The right front corner of a robot's floor plate carries two layers of ballast, and this is the lower one; 400 a year. Its upper face lies at z 60 against the other layer. Two M8 bolts come up from below at (115, -195) and (174, -163), with the origin on the floor midway between the driven wheels and x forward. The floor plate's edge there runs 244 mm from the origin, its normal 60° to the right of forward; ahead of x 175 it curves at a radius of 110 mm about (120, -85.4). A tyre ends at x 85, and a castor sweeps a 40 mm circle about (164, -101). Nothing may hang below z 20, bolt heads included, and obstacles on the floor must not catch on it. At least 0.25 kg is wanted.

Bolt heads that stand out would catch, so they must be sunk, and that sets the thickness. An M8 countersink to 17.9 mm is 4.5 mm deep. In 8 mm plate 3.5 mm of straight hole remains under the head; a 4 mm plate would be cut right through.

The material is S235, laser cut, then drilled and countersunk. The outline follows the floor plate's slanted edge 2 mm inside it; at the front tip, where that edge curves, 0.3 mm is left. The inner edge at y -146 is 5 mm from the castor's sweep, and the rear edge at x 96 is 11 mm from the tyre. That leaves about 4,600 mm², or 0.28 kg.

All corners are rounded, from 6 to 10 mm. The underside is at z 52, well above the limit. Tumbling removes the cutting burr before powder coating.

CAD program (FreeCAD, mm):

```python
"""Right corner ballast. x and y are the robot's; z 0 is the plate's middle plane, 56 mm above the floor."""

import math

import FreeCAD as App
import Part
from FreeCAD import Vector

CLEAR = {3: 3.4, 4: 4.5, 5: 5.5, 6: 6.6, 8: 9}  # clearance holes, ISO 273
FLANK_ANGLE = 60
FLANK_AT = 244
RECESS_FRONT = 94
EAR_R = 12
BALLAST_INSET = 2
BALLAST_IN_Y = 146
CORNER_BOLTS, CORNER_TIP_X, CORNER_LAYER = ((115, 195), (174, 163)), 197, 8


def rounded(corners):
    """A face through corners (x, y, radius)."""
    points, ends = [Vector(x, y, 0) for x, y, r in corners], []
    for k, (corner, p) in enumerate(zip(corners, points)):
        r = corner[2]
        a, b = (points[k - 1] - p).normalize(), (points[(k + 1) % len(points)] - p).normalize()
        half = math.acos(a.dot(b)) / 2
        middle = (a + b).normalize()
        ends.append((p + a * (r / math.tan(half)), p + middle * (r / math.sin(half) - r), p + b * (r / math.tan(half))))
    edges = []
    for a, b in zip(ends, ends[1:] + ends[:1]):
        edges.append(Part.Arc(*a).toShape())
        edges.append(Part.LineSegment(a[-1], b[0]).toShape())
    return Part.Face(Part.Wire(edges))


def on_flank(x, inset=0):
    """The y, at x, of the floor plate's slanted edge, or of a line that lies inside it by the inset."""
    return (FLANK_AT - inset - x * math.cos(math.radians(FLANK_ANGLE))) / math.sin(math.radians(FLANK_ANGLE))


def make_corner_ballast_plate():
    rear, tip_y = RECESS_FRONT + BALLAST_INSET, on_flank(CORNER_TIP_X, BALLAST_INSET)
    heel_x = CORNER_TIP_X - (tip_y - BALLAST_IN_Y) / math.tan(math.radians(FLANK_ANGLE))
    face = rounded([(rear, BALLAST_IN_Y, 6), (heel_x, BALLAST_IN_Y, 6), (CORNER_TIP_X, tip_y, 8), (rear, on_flank(rear, BALLAST_INSET), EAR_R - BALLAST_INSET)])
    face.translate(Vector(0, 0, -CORNER_LAYER / 2))
    plate = face.extrude(Vector(0, 0, CORNER_LAYER))
    for x, y in CORNER_BOLTS:
        plate = plate.cut(Part.makeCylinder(CLEAR[8] / 2, CORNER_LAYER + 2, Vector(x, y, -CORNER_LAYER / 2 - 1)))
    return plate


def make_left_corner_ballast():
    """The lower of a corner's two plates, countersunk for its bolts."""
    part = make_corner_ballast_plate()
    sink_r = sunk_head(8) / 2
    for x, y in CORNER_BOLTS:
        # 90 degree countersink: as deep as its radius
        part = part.cut(Part.makeCone(sink_r, 0, sink_r, Vector(x, y, -CORNER_LAYER / 2)))
    return part


def sunk_head(d):
    return 2.24 * d  # ISO 10642


piece = make_left_corner_ballast()

result = piece.mirror(Vector(0, 0, 0), Vector(0, 1, 0))
Part.show(result)
```
